- Right half of a toy dinosaur's hollow body: base skirt, legs, torso, tail. 200,000 a year; indoors; falls of 0.75 m.
- Datum (x, z) in mm: x rearward from base centre, z from floor; "out" from the centre plane.
- Left half: tongue 0.65 × 0.8 along the seam; 1.6 pin at (40, 63.8); receives 2 mm screws from the right at (3.7, 49.7), (23, 60.3), (±20.8, 18.1). The first clamps a central 1 mm board.
- Head: neck 8 square at x −9.3; flange 12.6, top z 67.3.
- Arm: 4 mm peg at (−4, 64.6), face 12.3 out.
- Chassis: 57.7 round, flats 24.35 out; 2.55 holes at (−11, 8.6), (5, 8.6).
- Gear case: roof z 20.3, to 18.8 out, carries 0.2 N.
- Trim: disc 17 over the first screw; studs 6.4, 5.4, 3.1 at (23, 60.3), (34.8, 62.5), (44.8, 63.7).
- Chest stud: 5.2, flange 7, at (−17.9, 54.3), pointing 14° down.
- Front switch: z 7.4 to 10.9.

One piece has to carry the whole side of the animal and locate almost everything inside it. I mould it in white ABS, in a tool that opens sideways. All bosses, pegs and wells therefore run across the toy, and the toes are steps open to the side.

The wall is 1.5 mm. Along the seam a groove of 0.75 by 0.9 mm takes the left half's tongue with 0.1 mm of play. The screws sink in 4.2 mm wells with a 1.3 mm floor; the hip disc and the large stud cover two of them.

Two 2.4 mm pegs enter the chassis. Two gussets, 1 mm thick, stand just over the gear case's roof and pass the weight of head and body to it; ramps lead the case in under them. The 8.2 mm square neck hole keeps the head from turning. Seats 0.6 mm deep centre the glued trim, and a grooved boss traps the chest stud as the halves close.

The tail pin's boss is 3.3 mm across, and its 1.7 mm hole goes 2.4 mm deep; that leaves 0.8 mm round the hole and 1.5 mm behind it. A boss of 6 mm would fill the tail solid from seam to skin, 3.9 mm against a wall of 1.5 mm, and leave a sink mark outside.

The chest stud's boss is too thick as drawn. It is solid on the outer side of the stud, about 3.2 mm from skin to back and 9 mm high, and will sink. Before the tool is cut, its groove must run on outward at its full height of 7.2 mm, to an end that follows the skin 1.2 mm under it; the lip behind the groove stays 0.9 mm thick, and the tool still opens sideways.

The part in build123d (millimetres):

```python
"""Right body shell."""

import math
from bisect import bisect
from functools import cache
from itertools import accumulate
from build123d import *

WALL = 1.5
DRAFT = 1.0
PLAY = 0.1
LIP_WIDTH, LIP_HEIGHT = 0.65, 0.8  # tongue along the seam
PILOT_D, CLEAR_D, BOSS_D, WELL_D, TUBE_D, WELL_FLOOR = 1.6, 2.2, 4.4, 4.2, 6.2, 1.3  # for TAPPING 2 screws
SKIRT_R, SKIRT_OUT, SKIRT_BOTTOM, SKIRT_TOP, LEDGE_SLOPE = 30.5, 26, 5.5, 14.7, 0.12
PEDESTAL_R = 28
PEDESTAL_SIDE = [(23.8, 12), (23.8, 19.4), (16.2, 27.7)]  # out, z
PEDESTAL_TOP = 28
PEDESTAL_SLOPE = [(13, -0.9, 40.1), (29, 1.4, 8.9)]  # z, centre and half length of its ellipses
TOE_X, TOE_OUT, TOE_R = 18.3, 13.2, 0.5
RECESS_OUT, RECESS_TOP, RECESS_R = 6.7, 12, 3
LEG = [(-8, 22), (10.5, 22), (10.5, 27), (0.5, 35), (1.2, 48), (-6.5, 48), (-11.4, 39), (-11.6, 36), (-8, 27.5)]
LEG_OUT = 16.6
ANKLE, ANKLE_D, ANKLE_RING_D, ANKLE_OUT = (-5.6, 36.7), 11.2, 6.4, 17.6
TORSO = [  # x, bottom, top, half width
    (-18.9, 58.5, 62, 2), (-18.3, 55, 63.6, 5), (-17.2, 50.5, 64.9, 7.6), (-15.7, 45.3, 65.7, 9.7), (-13.5, 41.8, 66.4, 11),
    (-10, 39.8, 67.4, 11.8), (-4, 39.8, 68.4, 11.9), (3, 41, 68.1, 11.4), (9, 43, 67.3, 10.2), (15, 45.8, 67.9, 8.6),
    (22, 49.6, 68.5, 6.8), (29.5, 54.3, 68.8, 5.5), (38.5, 58.4, 68.6, 4.1), (45.7, 61.2, 67.6, 3), (49.5, 62.4, 66.6, 2.3), (51, 63.7, 65.6, 1)]
TORSO_FULLNESS = 3
HIP, HIP_RIM_D, HIP_OUT, HIP_DISC_D = (3.7, 49.7), 21.8, 18.2, 17
SEAT_DEPTH = 0.6
STUDS = {"large": ((23, 60.3), 6.4, 8.3, 7.2),
         "middle": ((34.8, 62.5), 5.4, 6.8, 4.9), "small": ((44.8, 63.7), 3.1, 4.6, 3.4)}  # centre, stud, rim, out
RIDGES = [[(-2, 66.9), (5.9, 66.9), (5.7, 71.6), (2.5, 71.8)], [(8.6, 66.4), (17.6, 66.4), (14.7, 69.7), (13.4, 69.8)],
          [(19.6, 67.2), (28.2, 67.2), (25.1, 70.3), (23.5, 70.4)], [(29.8, 67.5), (36.8, 67.5), (34.6, 69.4), (33.2, 69.6)]]
RIDGE_OUT = 2.1
TAIL_LINE, TAIL_LINE_WIDTH, TAIL_LINE_DEPTH = [(24.3, 72), (24.6, 69), (27.6, 64), (28.6, 50)], 0.4, 0.2
NECK_X, COLLAR_R, COLLAR_TOP = -9.3, 8.3, 69
NECK_HALF = 4
CHEST_STUD = (-17.9, 54.3)
CHEST_STUD_D = 5.2
TAIL_PIN, TAIL_PIN_D = (40, 63.8), 1.6
BASE_SCREWS = [(-20.8, 18.1), (20.8, 18.1)]
SHOULDER = (-4, 64.6)
SHOULDER_OUT = 12.3
ARM_JOINTS = [(SHOULDER, 9.6, 6, 1), ((-13.4, 56.6), 7.4, 4.6, 1), ((-21.5, 61), 4.6, 2.6, 0.7), ((-26.8, 58.4), 3.7, 2, 0.7)]  # centre, boss, ring, height
ARM_PEG_D = 4
DOME_D = 4.6
DOME_FLANGE_D = 6.4
DOME_SINK = 1.3
CHASSIS_OUT = SKIRT_OUT - WALL - 0.15
CHASSIS_WALL = 1.2
PEGS, PEG_D = [(-11, 8.6), (5, 8.6)], 2.4
CASE_IN = 17.8
CASE_STEP_Z = 20.3
CASE_GUSSETS = (-8, -3.5)
GUSSET_RAMP = (1.2, 0.8)
BOARD_THICK = 1
MAIN_BOARD_PIN, MAIN_BOARD_PIN_D = (-10.3, 50.5), 2


def spot(centre, out):
    return Vector(centre[0], -out, centre[1])


def slope(angle):
    return math.tan(math.radians(angle))


def corners(x0, x1, z0, z1):
    return [(x0, z0), (x1, z0), (x1, z1), (x0, z1)]


def inward(points, by):
    """The polygon with every edge moved in."""
    ring = [Vector(*p) for p in points]
    turn = math.copysign(1, sum(a.cross(b).Z for a, b in zip(ring, ring[1:] + ring[:1])))
    normals = [Vector(0, 0, turn).cross(b - a).normalized() for a, b in zip(ring, ring[1:] + ring[:1])]
    moved = [p + (m + n) * (by / (1 + m.dot(n))) for p, m, n in zip(ring, normals[-1:] + normals, normals)]
    return [(p.X, p.Y) for p in moved]


def outline(points, radius=0.0):
    """A closed wire in XY through the points; a third number rounds that corner, and radius all others."""
    ring, turns = [Vector(*p[:2]) for p in points], []
    for before, p, after, given in zip(ring[-1:] + ring, ring, ring[1:] + ring[:1], points):
        r, a, b = given[2] if len(given) > 2 else radius, (before - p).normalized(), (after - p).normalized()
        half = math.radians(a.get_angle(b) / 2)
        reach = r / math.tan(half)
        turns.append([p + a * reach, p + (a + b).normalized() * (r / math.sin(half) - r), p + b * reach] if r else [p])
    edges = []
    for turn, following in zip(turns, turns[1:] + turns[:1]):
        edges += [Edge.make_three_point_arc(*turn)] if len(turn) > 1 else []
        edges.append(Edge.make_line(turn[-1], following[0]))
    return Wire(edges)


def prism(points, start, end, draft=DRAFT, radius=0.0, plane=Plane.XZ):
    """A drafted prism: the outline is true at end, and grows toward start."""
    grown = inward(points, -abs(end - start) * slope(draft))
    return Solid.make_loft([plane.offset(start) * outline(grown, radius), plane.offset(end) * outline(points, radius)], ruled=True)


def barrel(centre, d, start, end, draft=DRAFT, plane=Plane.XZ):
    """A drafted round: d is true at end, and grows toward start."""
    base = Plane(plane.from_local_coords((*centre, start)), x_dir=plane.x_dir, z_dir=plane.z_dir * math.copysign(1, end - start))
    length = abs(end - start)
    return Solid.make_cone(d / 2 + length * slope(draft), d / 2, length, base) if draft else Solid.make_cylinder(d / 2, length, base)


def turned(profile, plane=Plane.XY):
    """The profile (radius, height, and a corner radius where it has one) revolved about the plane's normal."""
    return plane * Solid.revolve(Face(Plane.XZ * outline(profile)), 360, Axis.Z)


def softened(solid, radius):
    """The solid with the edges of its outermost face rounded."""
    return solid.fillet(radius, solid.faces().sort_by(Axis.Y)[0].edges()) if radius > 0 else solid


def single(shape):
    return max(shape.solids(), key=lambda s: s.volume)


def smooth(rows, x):
    """The row at x, on curves that pass through the given rows and never overshoot them."""
    k = min(max(bisect([r[0] for r in rows], x) - 1, 0), len(rows) - 2)
    rate = lambda i: [(v - u) / (rows[i + 1][0] - rows[i][0]) for u, v in zip(rows[i], rows[i + 1])]
    lean = lambda i: [2 * p * q / (p + q) if p * q > 0 else 0 for p, q in zip(rate(max(i - 1, 0)), rate(min(i, len(rows) - 2)))]
    h = rows[k + 1][0] - rows[k][0]
    t = (x - rows[k][0]) / h
    return [(1 + 2 * t) * (1 - t) ** 2 * a + t * (1 - t) ** 2 * h * p + t * t * (3 - 2 * t) * b + t * t * (t - 1) * h * q
            for a, b, p, q in zip(rows[k], rows[k + 1], lean(k), lean(k + 1))]


def sunk(rows, x, inset):
    """The row at x, a wall's thickness under the skin."""
    near = [(smooth(rows, x + inset * k / 12), inset * math.sqrt(1 - (k / 12) ** 2)) for k in range(-12, 13)]
    return x, max(r[1] + w for r, w in near), min(r[2] - w for r, w in near), min(r[3] - w for r, w in near)


def evenly(fine, count):
    """So many rows at even steps along the fine ones: a loft or spline through uneven ones bulges."""
    run = [0, *accumulate(math.dist(a, b) for a, b in zip(fine, fine[1:]))]
    marks = [(min(bisect(run, s := run[-1] * k / (count - 1)), len(fine) - 1), s) for k in range(count)]
    return [tuple(u + (v - u) * (s - run[i - 1]) / (run[i] - run[i - 1]) for u, v in zip(fine[i - 1], fine[i])) for i, s in marks]


def arch(fullness):
    """Points (along, rise) of a half oval: fullness 2 is an ellipse, 6 nearly square."""
    turns = [k * math.pi / 400 for k in range(1, 400)]
    return [(1, 0), *((math.copysign(abs(math.cos(t)) ** (2 / fullness), math.cos(t)), math.sin(t) ** (2 / fullness)) for t in turns), (-1, 0)]


def half_section(row, fullness, rake):
    """The left half of a section, from just past the centre plane; rake tilts it, for draft on the ends."""
    x, bottom, top, width = row
    past, half = 0.4, (top - bottom) / 2
    lean = min(slope(2) * width, 0.3 * half)
    points = evenly([(x + rake * width * r, past - (width + past) * r, bottom + half + (half - lean * r) * s) for s, r in arch(fullness)], 15)
    ways = [Vector(way * rake * width, -way * (width + past), -lean).normalized() * math.dist(*points[:2]) for way in (1, -1)]
    return Wire([Edge.make_spline(points, ways, parameters=list(range(15)), scale=False), Edge.make_line(points[-1], points[0])])


def sculpted(rows, fullness, inset=0.0, count=26):
    """The left half of a smooth body along x through rows (x, bottom, top, half width), or the room that far under its skin."""
    first, last = rows[0][0] + inset, rows[-1][0] - inset
    fine = [sunk(rows, first + (last - first) * k / 300, inset) for k in range(301)]
    rows = evenly([r for r in fine if r[3] > 0.9 and r[2] - r[1] > 1.8], count)
    return Solid.make_loft([half_section(row, fullness, slope(2) * (1 - 2 * k / (count - 1))) for k, row in enumerate(rows)])


def left_of_centre(shape):
    return single(shape & Solid.make_box(200, 60, 200, Plane((-100, -60, -50))))


def seam_band(room, width, start, end, past=0.0):
    """A band along the seam that reaches from the room into the wall: the tongue, or its groove."""
    edge = max(left_of_centre(room).faces().filter_by(Plane.XZ).group_by(Axis.Y)[-1], key=lambda f: f.area).outer_wire()
    traced = lambda e, n: Edge.make_spline(e.positions([k / n for k in range(n + 1)]))
    beside = lambda by: Wire([traced(e, 4 + round(1.5 * e.length)) if e.geom_type == GeomType.OFFSET else e for e in edge.offset_2d(by).edges()]) if by else edge
    return Solid.extrude(Face(beside(width), [beside(-past)]).translate((0, -start, 0)), (0, start - end, 0))


def screw_seat(centre, threaded, gap=0.0, pilot=7.0, covered=False):
    """What stands in a shell's room for one screw, and the holes in it. The screw comes from the right and bites on the left."""
    if not threaded:
        well = barrel(centre, WELL_D, 30, gap + WELL_FLOOR, 0.6)
        return barrel(centre, TUBE_D, 30, gap or -1, 0.6), [well, barrel(centre, CLEAR_D, -1, 5, 0)]
    holes = [barrel(centre, PILOT_D - 0.1, gap - 0.1, gap + pilot, 0.6)]
    return barrel(centre, TUBE_D if covered else BOSS_D, 30, gap or -1, 0.6), holes + [barrel(centre, WELL_D, 30, gap + pilot + 1, 0.6)] * covered


def across(profile, inset):
    """A prism along x through the profile (out, z), closed just past the centre plane."""
    points = inward([(-out, z) for out, z in profile], inset)
    return prism(points, -45, 45, 0, plane=Plane.YZ)


def skirt_form(inset):
    rise = lambda run: SKIRT_TOP + LEDGE_SLOPE * run
    r = SKIRT_R - inset
    drum = turned([(0, 0), (r, 0), (r, rise(inset) - inset), (0, rise(SKIRT_R) - inset)])
    skirt = single(drum & across([(-4, -3), (SKIRT_OUT, -3), (SKIRT_OUT, SKIRT_TOP), (-4, rise(SKIRT_OUT + 4))], inset + 0.01))
    if inset:
        return skirt
    return skirt.fillet(0.8, [e for e in skirt.edges() if 2 < e.center().Z < SKIRT_TOP + 0.3 and e.center().Y < -1])


def pedestal_form(inset):
    stretch = lambda z, x, half: Matrix([[0, -half, 0, x], [PEDESTAL_R, 0, 0, 0], [0, 0, 1, z - 1.2 * inset]])
    cone = Solid.make_loft([Wire([Edge.make_ellipse(1, 1)]).transform_geometry(stretch(*level)) for level in PEDESTAL_SLOPE], ruled=True)
    drum = Solid.make_cylinder(PEDESTAL_R - inset, 30, Plane((0, 0, 13.2 - 1.2 * inset), x_dir=(0, 1, 0)))
    pedestal = single(single(cone & drum) & across([(-3, 8), (PEDESTAL_SIDE[0][0], 8), *PEDESTAL_SIDE[1:], (-3, PEDESTAL_TOP)], inset))
    if not inset:
        pedestal = pedestal.fillet(0.8, [e for e in pedestal.edges() if e.center().Y < -1 and 14 < e.center().Z < 27])
    toes = [prism(corners(way * (TOE_X - inset), way * 40, 5, 35), 30, TOE_OUT - inset, 2) for way in (-1, 1)]
    pedestal = single(pedestal.cut(*toes))
    if inset:
        return pedestal
    return pedestal.fillet(TOE_R, [e for e in pedestal.edges() if abs(e.center().X) > TOE_X - 1 and e.center().Y < 1 - TOE_OUT and e.center().Z > SKIRT_TOP + 0.3])


@cache
def body_form(inset):
    """The left half of the body's skin, or what lies that far under it."""
    edge = lambda radius: radius - inset
    collar = turned([(0, 60), (COLLAR_R - inset, 60), (COLLAR_R - inset, 72), (0, 72)], Plane((NECK_X, 0, 0), x_dir=(0, 1, 0)))
    below = lambda top: across([(-3, 55), (15, 55), (15, top - 15 * slope(DRAFT)), (-3, top + 3 * slope(DRAFT))], inset)
    collar = single(collar & below(COLLAR_TOP))
    if not inset:
        collar = collar.fillet(1.4, collar.faces().sort_by(Axis.Z)[-1].edges().sort_by(SortBy.LENGTH)[-1:])
    with BuildPart() as form:
        add(skirt_form(inset))
        add(pedestal_form(inset))
        add(softened(prism(inward(LEG, inset), -1, LEG_OUT - inset), 0 if inset else 0.5))
        add(softened(barrel(HIP, HIP_RIM_D - 2 * inset, -1, HIP_OUT - inset * (1 + SEAT_DEPTH / WALL), 1.5), edge(1.3)))
        add(sculpted(TORSO, TORSO_FULLNESS, inset))
        add(collar)
        add(barrel(SHOULDER, ARM_JOINTS[0][1] - 2 * inset, -1, SHOULDER_OUT - inset) & below(COLLAR_TOP + 0.08 + inset / 4))
    return single(form.part)


@cache
def body_skin():
    with BuildPart() as skin:
        add(body_form(0))
        add(softened(barrel(ANKLE, ANKLE_D, LEG_OUT - 1.2, ANKLE_OUT, 3), 0.5))
        add(Solid.make_torus(ANKLE_RING_D / 2, 0.35, Plane(spot(ANKLE, ANKLE_OUT + 0.1), z_dir=(0, 1, 0))), mode=Mode.SUBTRACT)
        add([softened(prism(ridge, -1, RIDGE_OUT, 5, 0.4), 0.25) for ridge in RIDGES])
        add([softened(barrel(centre, rim, -1, out, 3), 0.3) for centre, _, rim, out in STUDS.values()])
        line = prism(TAIL_LINE + [(x + TAIL_LINE_WIDTH, z) for x, z in TAIL_LINE[::-1]], 10, 0.6, 0)
        add(line.cut(sculpted(TORSO, TORSO_FULLNESS, TAIL_LINE_DEPTH), barrel(STUDS["large"][0], STUDS["large"][2] + 0.9, -1, 12, 0)), mode=Mode.SUBTRACT)
    return single(skin.part)


def under_skirt():
    return across([(-5, -5), (40, -5), (40, SKIRT_BOTTOM + 40 * slope(0.6) - 0.15), (-5, SKIRT_BOTTOM - 5 * slope(0.6) - 0.15)], 0)


def switch_recess():
    return prism(corners(-RECESS_OUT, RECESS_OUT, -2, RECESS_TOP), -SKIRT_R - 3, -SKIRT_R + 4, 0, RECESS_R, Plane.YZ)


def seam_groove(room):
    return seam_band(room, LIP_WIDTH + PLAY, LIP_HEIGHT + PLAY, -1, 0.15)


def stud_seats(grow=0.0):
    return [barrel(centre, d + 1.5 * PLAY + 2 * grow, out + 2, out - SEAT_DEPTH - grow) for centre, d, _, out in STUDS.values()]


def neck_hole():
    return prism(corners(NECK_X - NECK_HALF - PLAY, NECK_X + NECK_HALF + PLAY, COLLAR_TOP - WALL - 1, COLLAR_TOP + 1), -2, NECK_HALF + PLAY)


def chest_plane():
    return Plane(spot(CHEST_STUD, 0), x_dir=(0, 1, 0), z_dir=(-1, 0, -slope(14)))


def button_seat(plane, d):
    """A boss behind the seam, and the hole with a groove in it that traps a flanged button."""
    r, flange = d / 2 + PLAY, d / 2 + (DOME_FLANGE_D - DOME_D) / 2 + PLAY
    top, bottom = 0.05 - DOME_SINK, -1.1 - DOME_SINK
    pad = [plane.from_local_coords((0, along, up)) for along, up in corners(-flange - 0.9, flange + 0.9, bottom - 0.9, 2)]
    boss = prism([(p.X, p.Z) for p in pad], 18, -1)
    return boss, turned([(0, bottom - 1), (r, bottom - 1), (r, bottom), (flange, bottom), (flange, top), (r, top), (r, 3), (0, 3)], plane)


def body_screws():
    """Centre, the gap for what it clamps, depth of its pilot, and whether a disc covers it."""
    return [(HIP, BOARD_THICK / 2, 6.5, True), (STUDS["large"][0], 0, 7, False), *((centre, 0, 9, False) for centre in BASE_SCREWS)]


def gusset(x):
    """Its ramp leads the gear case in under it."""
    (run, rise), start, low = GUSSET_RAMP, CASE_IN - 1.3, CASE_STEP_Z + 0.07
    ramp = across([(start - run, low + 2 * rise), (start + 2 * run, low - rise), (start - run, low - rise)], 0)
    return single(prism(corners(x - 0.5, x + 0.5, low, PEDESTAL_TOP), 24, start, 0.6) - ramp)


def body_shell(left):
    """Either half, drawn on the left."""
    seats = [screw_seat(centre, left, gap, pilot, covered) for centre, gap, pilot, covered in body_screws()]
    chest_boss, chest_hole = button_seat(chest_plane(), CHEST_STUD_D)
    standing = [boss for boss, _ in seats] + [chest_boss, barrel(TAIL_PIN, 3.3, 5, -1, 0.6)]  # a thicker boss would fill the tail, and sink its skin
    # Two gussets put the weight of head and body on the gear case
    standing += [gusset(x) for x in CASE_GUSSETS]
    standing += [barrel(peg, PEG_D, SKIRT_OUT, CHASSIS_OUT - CHASSIS_WALL, 2) for peg in PEGS]
    standing += [barrel(centre, d + 2, out + 2, out - SEAT_DEPTH - 1.2) for centre, d, _, out in STUDS.values()]
    if left:
        standing += [barrel(MAIN_BOARD_PIN, 3.4, 14, BOARD_THICK / 2)]
        standing += [prism(corners(x + math.copysign(2, x), x - math.copysign(0.9, x), z, z + 6), 24, -1, 0.6) for x, z in BASE_SCREWS]
    room = single(body_form(WALL).cut(*standing))
    with BuildPart() as shell:
        add(left_of_centre(body_skin() - room))
        if left:
            add(seam_band(body_form(WALL), LIP_WIDTH, 0, -LIP_HEIGHT))
            add(barrel(TAIL_PIN, TAIL_PIN_D, 0, -1.3))
            add(barrel(MAIN_BOARD_PIN, MAIN_BOARD_PIN_D - PLAY, BOARD_THICK, -1.5))
        else:
            add(seam_groove(body_form(WALL)), mode=Mode.SUBTRACT)
            add(barrel(TAIL_PIN, TAIL_PIN_D + PLAY, -1, 2.4, 0.6), mode=Mode.SUBTRACT)  # cores the boss down to the tail's wall
        add([hole for _, holes in seats for hole in holes], mode=Mode.SUBTRACT)
        add([under_skirt(), switch_recess(), neck_hole(), chest_hole], mode=Mode.SUBTRACT)
        add(barrel(HIP, HIP_DISC_D + 2 * PLAY, 25, HIP_OUT - SEAT_DEPTH), mode=Mode.SUBTRACT)
        add(stud_seats(), mode=Mode.SUBTRACT)
        add(barrel(SHOULDER, ARM_PEG_D + 2 * PLAY, SHOULDER_OUT - WALL - 1, SHOULDER_OUT + 1, 0), mode=Mode.SUBTRACT)
    return single(shell.part)


@cache
def make_right_body_shell():
    return mirror(body_shell(False), Plane.XZ)


result = make_right_body_shell()
```
